A toy drone's rotor is driven through one reduction, and this is the large wheel. The brass pinion has 9 teeth, module 0.4, pressure angle 20 degrees, profile shift +0.3. It runs 13.0 mm from the rotor's axis, between 1.6 and 4.8 mm above the ground, at 26,000 rpm in hover.

The wheel sits on a 2 mm steel shaft with a 3 mm head whose upper face is at z 2.0, and a knurl 2.1 mm across for 3 mm above it. A bronze bush 3.5 mm across has its lower face at z 5.8, and the wheel must pass the rotor's lift of 0.5 N into it. Peak torque on the rotor is 8 mN·m. The housing is 28 mm across inside, and the motor's seat hangs down to z 5. Dust gets in, and nobody oils it. Yearly need: 400,000.

Centre distance and module settle the teeth: 2 × 13.0 / 0.4 − 9 = 56, a ratio of 6.2. The profile shift is −0.3 to balance the pinion's. Acetal runs dry against brass and moulds teeth this fine, so the wheel comes finished from the mould.

At peak the tooth force is 8 / 11.2 = 0.7 N. On a 2.4 mm face that is about 2 MPa at the root with a form factor of 0.4, so strength is no concern. The pinion reaches 0.4 mm past the face at each end, and the face's top at z 4.4 clears the motor's seat.

To save weight the web is 0.9 mm thick with six holes of 4.8 mm, inside a rim about 1.1 mm thick below the teeth.

The hub is bored 2.02 mm, a tight press on the knurl, and goes home against the shaft's head. It rises to z 5.7, just 0.1 mm below the bush, and narrows at the top so that it rubs only on bronze.

The part in build123d (millimetres):

```python
"""Spur gear, about the rotor's axis. Its underside is z 0 here, which lies 2.0 mm above the ground."""

import math
from build123d import *

LEAD_IN = 0.3
MODULE = 0.4
GEAR_TEETH = 56
PROFILE_SHIFT = 0.3
GEAR_BACKLASH = 0.1
GEAR_Z, GEAR_FACE, GEAR_HUB_D, GEAR_HUB_TOP = 2, 2.4, 4.6, 5.7
GEAR_BORE = 2.02
BUSH_D = 3.5
UP = (Align.CENTER, Align.CENTER, Align.MIN)


def turned(*profile):
    """A solid of revolution about z through (radius, z), closed on the axis."""
    points = [(0, profile[0][1]), *profile, (0, profile[-1][1])]
    points = [p for k, p in enumerate(points) if k == 0 or p != points[k - 1]]
    return Solid.revolve(Face(Wire.make_polygon([(r, 0, z) for r, z in points])), 360, Axis.Z)


def seat(mouth, end, d, taper=0.0):
    """A bore from mouth to end, with a lead-in at its mouth."""
    step = math.copysign(LEAD_IN, end - mouth)
    return turned((d / 2 + LEAD_IN * 0.7, mouth), (d / 2, mouth + step), (d / 2 - taper * abs(end - mouth), end))


def toothed(teeth, shift, backlash, tip_d, first):
    """An involute spur outline, 20 degrees, with a tooth at the angle first."""
    pitch, pressure = MODULE * teeth / 2, math.radians(20)
    base, root, tip = pitch * math.cos(pressure), pitch - MODULE * (1.25 - shift), tip_d / 2
    involute = lambda a: math.tan(a) - a
    half = lambda r: (MODULE * (math.pi / 2 + 2 * shift * math.tan(pressure)) - backlash) / (2 * pitch) + involute(pressure) - involute(math.acos(min(base / r, 1)))
    at = lambda r, a: Vector(r * math.cos(a), r * math.sin(a))
    start, step, edges = max(base, root), 2 * math.pi / teeth, []
    middle = (start + tip) / 2
    for k in range(teeth):
        a = math.radians(first) + k * step
        for side in (-1, 1):
            edges.append(Edge.make_three_point_arc(*[at(r, a + side * half(r)) for r in (start, middle, tip)]))
            if root < base:
                edges.append(Edge.make_line(at(root, a + side * half(start)), at(start, a + side * half(start))))
        edges.append(Edge.make_three_point_arc(at(tip, a - half(tip)), at(tip, a), at(tip, a + half(tip))))
        edges.append(Edge.make_three_point_arc(at(root, a + half(start)), at(root, a + step / 2), at(root, a + step - half(start))))
    return Face(Wire(edges))


tip_d, web = MODULE * (GEAR_TEETH + 2 - 2 * PROFILE_SHIFT), 0.9
with BuildPart() as gear:
    extrude(toothed(GEAR_TEETH, -PROFILE_SHIFT, GEAR_BACKLASH, tip_d, 180 / GEAR_TEETH), GEAR_FACE, dir=(0, 0, 1))
    with Locations((0, 0, web)):
        Cylinder(tip_d / 2 - 2, GEAR_FACE, align=UP, mode=Mode.SUBTRACT)
    top = GEAR_HUB_TOP - GEAR_Z
    add(turned((GEAR_HUB_D / 2 + 0.05, 0), (GEAR_HUB_D / 2, top - 0.6), (BUSH_D / 2 - 0.1, top)))
    with PolarLocations(6.3, 6):
        Cylinder(2.4, web, align=UP, mode=Mode.SUBTRACT)
    add(seat(0, top, GEAR_BORE), mode=Mode.SUBTRACT)

result = gear.part
```
